- Standing foot of a floor-mounted palletizing robot; 150 a year.
- Waist reducer: its fixed face lies 221 mm above the floor, 330 across, with twelve M16 threads and one 12 mm dowel on a 270 circle. A cable tube with a 150 flange hangs 8 mm below that face. Grease drains through an 8 mm hole in the face, 152 to the left of the axis. The reducer's case, 405 across, turns 8 mm above the face; outside it, the turntable comes down to 310 above the floor.
- End stop: a dog pivots 400 mm behind the waist axis on a 36 mm shank, underside 230 above the floor, and swings 18° each way. In a crash it puts 170 kN on one of two buffers, 282 above the floor. These are 48 across and 53 long, on M12 studs. Below its shank the dog's screw has an M24 × 2 thread, 20 long.
- Leads: a 52 mm loom lies in a loose coil under the reducer and ends at a 380 × 170 connector plate at the rear. The coil must be reachable from there with the robot bolted down. A 224 × 104 bulkhead on a gasket and four M6 screws shuts the connectors off from the coil, and a sheet cover 484 across, on six M5 screws, closes the foot from below.
- Floor: M20 anchors, within 900 × 800 mm. The stretched arm tips with about 12 kN m; a crash into the shoulder's stop makes that nearly 40 for an instant.
- Dust and splashes.

The tipping moment and the stop's blow call for a stiff, heavy foot, and the coil calls for a hollow one. I cast it in ductile iron in sand and mill the seats. A drum 510 across with walls of about 42 carries the reducer on a deck 38 thick. A rim 5 high centres the reducer, so the dowel gets a slot that points at the axis and only clocks the joint.

Eight anchor holes stand in four pairs through a 46 thick foot. Front and rear pairs are about 480 apart, so 40 kN m pulls four anchors with 83 kN, or 21 each. M20 anchors in concrete need about 100 between them. Pairs only 69 and 54 apart would miss that by 31 and 46, so that one hole of each would stay empty and the other's anchor would take 42 kN. So the front holes lie 190 and 268 ahead of the axis, 268 and 195 to the side, and the rear ones 200 and 300 behind it, 250 to the side. That sets them 107 and 100 apart. The underside is relieved by 9 between front and rear pads, so it can't rock on a high spot in the middle.

The connector box is cast on behind. Two solid blocks on its roof back the buffers, and the dog's shank stands 28 deep in a bore, which keeps shear off its thread. That thread has only 22 of iron under the bore and breaks through into the box, where splashes would creep down it to the connectors. So I have the screw set in anaerobic thread sealant, which locks it too, and sealed afresh whenever it has been out. A duct leads from box to drum, through a wall with a 184 × 68 opening for a hand.

The model, in CadQuery:

```python
"""Base."""

import math
import cadquery as cq

DRAFT = 1.5
LEAD_IN = 0.5
GAUGE = (6, 10)  # a reamed hole on each side of every axis takes a gauge with two pins, which sets its zero
SLIP = 0.04
COARSE = {3: 0.5, 4: 0.7, 5: 0.8, 6: 1, 8: 1.25, 10: 1.5, 12: 1.75, 16: 2, 20: 2.5}
UP = (0, 0, 1)
DOWN = (0, 0, -1)
AHEAD = (1, 0, 0)

# output face of reducer 1
CARRIER = 330
BOLT_CIRCLE, BOLT_HOLE, EVEN = 270, 17.5, tuple(range(15, 360, 30))
DOWEL, DOWEL_ANGLE = 12, 60
DOWEL_LONG, SLOT_PLAY = 24, 2  # by the last a dowel's slot is longer than wide
DOWEL_DEEP = DOWEL_LONG / 2 + 2
BUFFER_STUD = (12, 16)
DRAIN = 8
DRAIN_THREAD = (12, 1.5, 10)
FOOT_THICK, FOOT_RELIEF, FOOT_PADS = 46, 9, 150
FOOT_OUTLINE = [(262, 150, 15), (302, 150, 35), (302, 296, 75), (0, 348, 900), (-348, 290, 40)]  # the far half: x, y, radius
ANCHORS, ANCHOR_HOLE = [(190, 268), (268, 195), (-200, 250), (-300, 250)], 22  # for M20, which need about 100 between them in concrete
DRUM_D, DRUM_TOP, DRUM_WALL, DECK_Z, DRUM_BLEND = 510, 226, 42, 183, 14
FRONT_PAD = (274, 150, 156)  # x, wide, top
BOX_OUTLINE = [(-256, 200, 28), (-357, 219, 28), (-466, 219, 28)]
BOX_TOP, BOX_EDGE, SADDLE_Z, SADDLE_R, WAIST_R = 228, 20, 150, 24, 70
HOOD, HATCH, BOX_ROOM = (390, 180), (336, 128), (356, 30, 186)  # wide, high; wide, high; wide, floor, ceiling
HATCH_X, HATCH_Z, HATCH_FRAME, BOX_FRONT = -428, 116, 56, -280
STOP_BLOCK, STOP_SLANT = (-358, -275, 162, 308), 22  # x from and to, outer side, top; degrees of its inner face
DOG_X = -400
DOG_Z = 230
DOG_BOSS = 54
DOG_PIN = (36, 28)
DOG_THREAD = (24, 2, 20)  # it breaks through into the connector box, so its screw is set in thread sealant
DOG_BUFFER, DOG_LAND = (105, 71, 282), ((75, 105), (-45, 45))  # a buffer's seat, along and across the slant, and its z; radii and angles of the land that the dog slides on
WAIST_Z = 221  # output face of reducer 1
BASE_BORE = 170
WAIST_DRAIN, DRAIN_Z, WAIST_GAUGE = (0, 152), 203, (75, 205)  # x and y of the drain in the reducer's face; its passage's z; the gauge hole's angle and z
DUCT_WIDE, DUCT_WALL, DUCTS = 316, (-240, -220), [(30, 138), (40, 136)]  # x from and to; floor and ceiling on the box's side, and on the drum's
BULKHEAD_AT = (-40, 84)
MANHOLE = (184, 68)
BULKHEAD_SCREWS = [(x, y) for x in (-103, 103) for y in (-24, 24)]
PLATE_SCREWS = [(x, y) for x in (-179, -60, 60, 179) for y in (-75, 75)]
BASE_EARTH = (BOX_FRONT, 110, 165)
FLOOR_COVER = 484
FLOOR_CIRCLE = 468
FLOOR_Z = 12
LEAN = math.tan(math.radians(DRAFT))


def polar(radius, angle, about=(0, 0)):
    return about[0] + radius * math.cos(math.radians(angle)), about[1] + radius * math.sin(math.radians(angle))


def belt(wheels, z, inset=0):
    """The wire of a belt laid anticlockwise round wheels (x, y, radius); a negative radius presses in from outside."""
    spans = []
    for (x0, y0, r0), (x1, y1, r1) in zip(wheels, wheels[1:] + wheels[:1]):
        lean = math.acos(round((r0 - r1) / math.hypot(x1 - x0, y1 - y0), 12))
        normal = math.degrees(math.atan2(y1 - y0, x1 - x0) - lean)
        goes = cq.Vector(*polar(r0 - inset, normal, (x0, y0)), z)
        onward = cq.Vector(*polar(r1 - inset, normal, (x1, y1)), z)
        spans.append((goes, onward, normal))
    edges = []
    for (x, y, r), (_, comes, first), (goes, onward, last) in zip(wheels, spans[-1:] + spans, spans):
        sweep_angle = (last - first) % 360 if r > 0 else -((first - last) % 360)
        straight = (onward - goes).Length > 0.05
        middle = cq.Vector(*polar(r - inset, first + sweep_angle / 2, (x, y)), z)
        edges.append(cq.Edge.makeThreePointArc(comes, middle, goes if straight else onward))
        if straight:
            edges.append(cq.Edge.makeLine(goes, onward))
    return cq.Wire.assembleEdges(edges)


def bends(*corners):
    """The wheels that round off the inner corners (x, y, radius) of a run of straight lines."""
    wheels = []
    for before, (x, y, r), after in zip(corners, corners[1:], corners[2:]):
        corner = cq.Vector(x, y, 0)
        a = (corner - cq.Vector(before[0], before[1], 0)).normalized()
        b = (cq.Vector(after[0], after[1], 0) - corner).normalized()
        centre = corner + (b - a).normalized() * (r / math.sqrt((1 + a.dot(b)) / 2))
        wheels.append((centre.x, centre.y, math.copysign(r, a.cross(b).z)))
    return wheels


def outline(*corners):
    """The wheels of a polygon whose corners (x, y, radius) are rounded."""
    if sum(a[0] * b[1] - a[1] * b[0] for a, b in zip(corners, corners[1:] + corners[:1])) < 0:
        corners = corners[::-1]
    return bends(corners[-1], *corners, corners[0])


def both_sides(half):
    return outline(*half, *[(x, -y, r) for x, y, r in half[::-1]])


def flank(a, b, radius):
    """The wheel that touches wheels a and b, on the way from a to b: it bulges, or is hollow if its radius is negative."""
    to_a, to_b, apart = abs(radius - a[2]), abs(radius - b[2]), math.dist(a[:2], b[:2])
    swing = math.degrees(math.acos((to_a**2 + apart**2 - to_b**2) / (2 * to_a * apart)))
    return (*polar(to_a, math.degrees(math.atan2(b[1] - a[1], b[0] - a[0])) + math.copysign(swing, radius), a), radius)


def drafted(wheels, start, end):
    """A belt's plan drawn out from start to end, with draft."""
    wires = [belt(wheels, start), belt(wheels, end, abs(end - start) * LEAN)]
    return cq.Workplane(obj=cq.Solid.makeLoft(wires, True))


def drafted_disc(across, start, end, at=(0, 0)):
    high = end - start
    return cq.Workplane(obj=cq.Solid.makeCone(across / 2, across / 2 - high * LEAN, high, cq.Vector(*at, start)))


def tunnel(x0, x1, wide, high, radius, at):
    """A rounded passage along X; at is the y and z of its middle."""
    return (
        cq.Workplane()
        .box(x1 - x0, wide, high, centered=(False, True, True))
        .edges("|X")
        .fillet(radius)
        .translate((x0, *at))
    )


def seat(across, mouth, floor, at=(0, 0)):
    """The room of a bored seat, with its lead-in."""
    r, deep = across / 2, floor - mouth
    return (
        cq.Workplane("XZ", origin=(*at, mouth))
        .polyline([(0, 5), (r + LEAD_IN, 5), (r + LEAD_IN, 0), (r, -LEAD_IN), (r, deep), (0, deep)])
        .close()
        .revolve(360, (0, 0, 0), (0, 1, 0))
    )


def level(places, z):
    return [(x, y, z) for x, y in places]


def holes(mouths, along, d, depth, kind="drilled", fine=0):
    """Like holes, from their mouths along one way. kind: drilled, flat (a counterbore or spot face), reamed or tapped."""
    drill, deep = d, depth
    if kind == "tapped":
        pitch = fine or COARSE[d]
        drill, deep = round(d - pitch + 0.01, 1), depth + 3 * pitch
    elif kind == "reamed":
        drill, deep = d - 0.2, depth + 0.6
    points = [(0, -1), (d / 2, -1), (d / 2, depth)]
    if drill != d:
        points += [(drill / 2, depth), (drill / 2, deep)]
    tip = 0 if kind == "flat" else drill / 2 / math.tan(math.radians(59))
    points.append((0, deep + tip))
    tool = cq.Workplane("XZ").polyline(points).close().revolve(360, (0, 0, 0), (0, 1, 0)).val()
    return cq.Compound.makeCompound([tool.moved(cq.Location(cq.Plane(origin=mouth, normal=along))) for mouth in mouths])


def radial(radius, angle, z, *sizes):
    """A hole that points at the axis of a round wall."""
    return holes([(*polar(radius, angle), z)], (*polar(-1, angle), 0), *sizes)


def drum_radius(z):
    return DRUM_D / 2 - (z - FOOT_RELIEF) * LEAN


def base_wall():
    """Plan of the drum, with its front pad and the waist that joins it to the connector box."""
    drum, (pad_x, pad_wide, _), (box_x, box_y, r) = (0, 0, DRUM_D / 2), FRONT_PAD, BOX_OUTLINE[0]
    pad, box = (pad_x - 10, pad_wide / 2 - 10, 10), (box_x - r - 3, box_y - r + 2, r)
    far = [pad, flank(pad, drum, -30), drum, flank(drum, box, -WAIST_R), box]
    return far + [(x, -y, radius) for x, y, radius in far[::-1]]


STOP_X, STOP_SIDE = polar(DOG_BUFFER[1], STOP_SLANT + 90, polar(DOG_BUFFER[0], STOP_SLANT, (DOG_X, 0)))
x0, x1, outer, top = STOP_BLOCK
box_x = BOX_OUTLINE[0][0]
rear, box_y, box_r = BOX_OUTLINE[2]
foot, shoulder = both_sides(FOOT_OUTLINE), SADDLE_Z + SADDLE_R + 4
inside = DRUM_D - 2 * shoulder * LEAN - 6

wall = drafted(base_wall(), FOOT_RELIEF, shoulder)
base = drafted(foot, FOOT_RELIEF, FOOT_THICK).faces(">Z").edges().fillet(8).union(wall)
base = (
    base.edges()
    .filter(
        lambda e: abs(e.Center().z - FOOT_THICK) < 0.1
        and wall.val().distance(cq.Vertex.makeVertex(*e.positionAt(0.5).toTuple())) < 0.1
    )
    .fillet(DRUM_BLEND)
)

# saddle between drum and box, and the step over the front pad
step = (
    cq.Workplane("XZ")
    .polyline([(box_x - 8, top), (box_x - 8, SADDLE_Z - 1), (0, SADDLE_Z - 1), (DRUM_D, FRONT_PAD[2]), (DRUM_D, top)])
    .close()
    .extrude(DRUM_D, both=True)
    .edges(cq.selectors.NearestToPointSelector((box_x - 8, 0, SADDLE_Z - 1)))
    .fillet(SADDLE_R)
)
saddle = (
    cq.Workplane(origin=(0, 0, SADDLE_Z))
    .circle(DRUM_D)
    .circle(inside / 2)
    .extrude(top - SADDLE_Z)
    .faces("<Z")
    .edges(cq.selectors.RadiusNthSelector(0))
    .fillet(SADDLE_R)
    .intersect(step)
)
base = base.cut(saddle)
base = base.union(drafted_disc(DRUM_D, FOOT_RELIEF, DRUM_TOP).faces(">Z").edges().fillet(3))

# connector box, with its leaning rear
box = drafted(both_sides([*BOX_OUTLINE[:2], (rear - 40, box_y, box_r)]), FOOT_RELIEF, BOX_TOP)
base = base.union(box.faces(">Z").edges().fillet(BOX_EDGE))
behind = (
    cq.Workplane("XZ")
    .polyline([(rear, 0), (rear + BOX_TOP * LEAN, BOX_TOP), (rear + 30, BOX_TOP + 1), (rear - 100, top), (rear - 100, 0)])
    .close()
    .extrude(DRUM_D, both=True)
    .edges(cq.selectors.NearestToPointSelector((rear + BOX_TOP * LEAN, 0, BOX_TOP)))
    .fillet(BOX_EDGE - 6)
)
base = base.cut(behind)

# stop blocks
block = [(x, STOP_SIDE + (x - STOP_X) * math.tan(math.radians(STOP_SLANT))) for x in (x0, x1)] + [(x1, outer), (x0, outer)]
for way in (-1, 1):
    stop = drafted(outline(*[(x, way * y, 6) for x, y in block]), BOX_TOP - 10, top)
    base = base.union(stop.faces(">Z").edges().fillet(3))

# boss and land of the dog
(land_in, land_out), (land_from, _) = DOG_LAND
land_high = DOG_Z - BOX_TOP + 10
quadrant = (
    cq.Workplane(origin=(DOG_X, 0, BOX_TOP - 10))
    .transformed(rotate=(0, 0, land_from))
    .rect(2 * land_out, 2 * land_out, centered=False)
    .extrude(land_high, taper=DRAFT)
)
land = (
    cq.Workplane("XZ", origin=(DOG_X, 0, BOX_TOP - 10))
    .polyline([(land_in, 0), (land_out, 0), (land_out - land_high * LEAN, land_high), (land_in + land_high * LEAN, land_high)])
    .close()
    .revolve(360, (0, 0, 0), (0, 1, 0))
    .intersect(quadrant)
)
base = base.union(drafted_disc(DOG_BOSS, BOX_TOP - 10, DOG_Z, (DOG_X, 0))).union(land)

# pads under the foot
relief = (
    cq.Workplane("XZ")
    .polyline([(-FOOT_PADS - 6, -9), (FOOT_PADS + 6, -9), (FOOT_PADS, FOOT_RELIEF + 1), (-FOOT_PADS, FOOT_RELIEF + 1)])
    .close()
    .extrude(DRUM_D, both=True)
)
base = base.union(drafted(foot, FOOT_RELIEF, 0).cut(relief))

# the inside of the drum, the cable duct with the wall that takes the bulkhead, and the connector box
room = drafted_disc(DRUM_D - 2 * DRUM_WALL, -30, DECK_Z).faces(">Z").edges().fillet(15)
room = room.union(drafted_disc(BASE_BORE, DECK_Z - 1, DRUM_TOP + 30))
for (floor, ceiling), ends in zip(DUCTS, ((HATCH_X + HATCH_FRAME, DUCT_WALL[0]), (DUCT_WALL[1], 0))):
    room = room.union(tunnel(*ends, DUCT_WIDE, ceiling - floor, 16, (0, (floor + ceiling) / 2)))
room = room.union(tunnel(*DUCT_WALL, *MANHOLE, 12, BULKHEAD_AT))
wide, floor, ceiling = BOX_ROOM
room = room.union(tunnel(HATCH_X + HATCH_FRAME, BOX_FRONT, wide, ceiling - floor, 15, (0, (floor + ceiling) / 2)))
room = room.union(tunnel(HATCH_X, HATCH_X + HATCH_FRAME, *HATCH, 12, (0, HATCH_Z)))
room = room.union(tunnel(rear - 40, HATCH_X, *HOOD, 10, (0, HATCH_Z)))
base = base.cut(room)

# seats of the reducer, its dowel, the dog's pin and the floor cover
base = base.cut(seat(CARRIER, DRUM_TOP, WAIST_Z))
# the dowel's slot points at the axis, so the pilot centres and the dowel only clocks
dowel_slot = (
    cq.Workplane(origin=(*polar(BOLT_CIRCLE / 2, DOWEL_ANGLE), WAIST_Z + 1))
    .slot2D(DOWEL + SLIP + SLOT_PLAY, DOWEL + SLIP, DOWEL_ANGLE)
    .extrude(-1 - DOWEL_DEEP)
)
base = base.cut(dowel_slot)
base = base.cut(seat(DOG_PIN[0], DOG_Z, DOG_Z - DOG_PIN[1], (DOG_X, 0)))
base = base.cut(cq.Workplane(origin=(0, 0, -1)).circle(FLOOR_COVER / 2 + 1).extrude(FLOOR_Z + 1))

# anchor holes
base = base.cut(holes(level([(x, way * y) for x, y in ANCHORS for way in (-1, 1)], FOOT_THICK), DOWN, ANCHOR_HOLE, FOOT_THICK + 4))

# bolt holes and their spot faces
bolts = [polar(BOLT_CIRCLE / 2, a) for a in EVEN]
base = base.cut(holes(level(bolts, WAIST_Z), DOWN, BOLT_HOLE, WAIST_Z - DECK_Z + 2))
base = base.cut(holes(level(bolts, DECK_Z), UP, 30, 2, "flat"))

# dog thread
base = base.cut(holes([(DOG_X, 0, DOG_Z - DOG_PIN[1])], DOWN, DOG_THREAD[0], DOG_THREAD[2] + 7, "tapped", DOG_THREAD[1]))

# buffer threads, square to the drafted faces of the stop blocks
run = DOG_BUFFER[2] - BOX_TOP + 10
for way in (-1, 1):
    look_x, look_y = polar(1, way * (STOP_SLANT - 90))
    mouth = (STOP_X - look_x * LEAN * run, way * STOP_SIDE - look_y * LEAN * run, DOG_BUFFER[2])
    base = base.cut(holes([mouth], (-look_x, -look_y, -LEAN), BUFFER_STUD[0], BUFFER_STUD[1] + 3, "tapped"))

# drain hole, its passage and the thread for its plug
base = base.cut(holes(level([WAIST_DRAIN], WAIST_Z), DOWN, DRAIN, WAIST_Z - DRAIN_Z))
d, pitch, long = DRAIN_THREAD
drain_radius = drum_radius(DRAIN_Z)
base = base.cut(radial(drain_radius, 90, DRAIN_Z, d - pitch, drain_radius - WAIST_DRAIN[1] + 2))
base = base.cut(radial(drain_radius, 90, DRAIN_Z, d, long + 3, "tapped", pitch))

# gauge hole
base = base.cut(radial(drum_radius(WAIST_GAUGE[1]), *WAIST_GAUGE, *GAUGE, "reamed"))

# floor, plate, bulkhead and earth threads
base = base.cut(holes(level([polar(FLOOR_CIRCLE / 2, 30 + 60 * k) for k in range(6)], FLOOR_Z), UP, 5, 12, "tapped"))
base = base.cut(holes([(HATCH_X, x, HATCH_Z + y) for x, y in PLATE_SCREWS], AHEAD, 6, 13, "tapped"))
base = base.cut(holes([(DUCT_WALL[0], BULKHEAD_AT[0] + x, BULKHEAD_AT[1] + y) for x, y in BULKHEAD_SCREWS], AHEAD, 6, 12, "tapped"))
base = base.cut(holes([BASE_EARTH], AHEAD, 6, 9, "tapped"))

result = base
```
